- Woven surface of a cabinet shelf for tableware and towels.
- The shelf's frame is 797 mm long and 350 mm deep, of 16 mm square tube. Five 6 mm wires cross it from front to back, level with its top, 130 mm apart about the middle.
- Measured from the front edge: two 6 mm pins stand out of the left end at 85 and 265 mm, 8 mm below the top. Two plates 15 mm wide carry the right end from below at 55 and 295 mm; the frame must lie on them metal to metal.
- There are 5 mm between each end of the frame and the cabinet's posts, which have 1.5 mm of weave of their own.
- Load: 150 N, spread out. The surface may sag 6 mm between its supports.
- Damp and sunlight. 10,000 a year.

The surface has to hold small things and let water through, so it is woven mat of UV-stable polyethylene, 1.5 mm thick. It is cut with fused edges, folded round the frame and laced underneath. At the ends it leaves 2 mm to the posts' own weave.

The mat lies on the wires and spans only 124 mm between them. I estimate a sag of 3 to 4 mm at full load, to be tested. The fold reaches 14.5 mm in under the 16 mm tubes, so the lacing can draw the mat taut.

Two 8 mm eyes in the left edge pass the pins. On the right the fold is notched 19 mm wide at each 15 mm plate, so the shelf rests on steel and does not crush the weave.

The model, in CadQuery:

```python
"""Wide shelf wicker. The origin is the middle of the frame's top face; the front edge lies toward -Y and the left end toward -X."""

import cadquery as cq

BIG, SMALL = 20, 16  # the square tubes of the frames
CORNER = 1.5
WICKER = 1.5  # thickness of the weave
DEPTH = 400
DIVIDER_X = 835
WIDE_BAY = (BIG, DIVIDER_X - SMALL / 2)
SHELF_GAP = 5  # at each end of a shelf
WIDE_SHELF_W = WIDE_BAY[1] - WIDE_BAY[0] - 2 * SHELF_GAP
FLOOR_Y = 25  # front edge of floors and shelves
FLOOR_D = DEPTH - 2 * FLOOR_Y
BOLT_HOLE = 8
BOLT_ROW, PIN_ROW = [-120, 120], [-90, 90]  # from the middle of the depth
PLATE_W = 15
TUCK = SMALL - CORNER  # how far the skin reaches in on the back of its frame: across the flat of the tube
REACH = TUCK + CORNER + WICKER  # depth of the cuts in the tucks, from the outside of the skin: 1.5 past a tuck's edge


def wrap(span, length):
    """Skin along Y that lies on a frame and goes round two of its edges."""
    middle = cq.Workplane("XY", origin=(0, 0, -SMALL / 2))
    outside = middle.box(span + 2 * WICKER, length, SMALL + 2 * WICKER).edges("|Y").fillet(CORNER + WICKER)
    inside = middle.box(span, length, SMALL).edges("|Y").fillet(CORNER)
    opening = cq.Workplane("XY", origin=(0, 0, -SMALL)).box(span - 2 * TUCK, length, 2 * WICKER)
    return outside.cut(inside).cut(opening)


w, h = WIDE_SHELF_W, FLOOR_D
back = cq.Workplane("XY", origin=(0, 0, -SMALL))

# at the corners, the front and rear tucks run through
end_y = h / 2 + WICKER - REACH / 2
ends = back.pushPoints([(0, -end_y), (0, end_y)]).box(2 * w, REACH, 2 * CORNER)
skin = wrap(w, h - 2 * CORNER).cut(ends)
skin = skin.union(wrap(h, w - 2 * CORNER).rotate((0, 0, 0), (0, 0, 1), 90))

# left out of the tuck at the fittings
notch_x = w / 2 + WICKER - REACH / 2
notches = back.pushPoints([(notch_x, y) for y in BOLT_ROW]).box(REACH, PLATE_W + 4, 2 * CORNER)

# eyes in the other edge
eyes = (
    cq.Workplane("YZ", origin=(-w / 2 - WICKER, 0, -SMALL / 2))
    .pushPoints([(y, 0) for y in PIN_ROW])
    .circle(BOLT_HOLE / 2)
    .extrude(WICKER)
)

result = skin.cut(notches).cut(eyes)
```
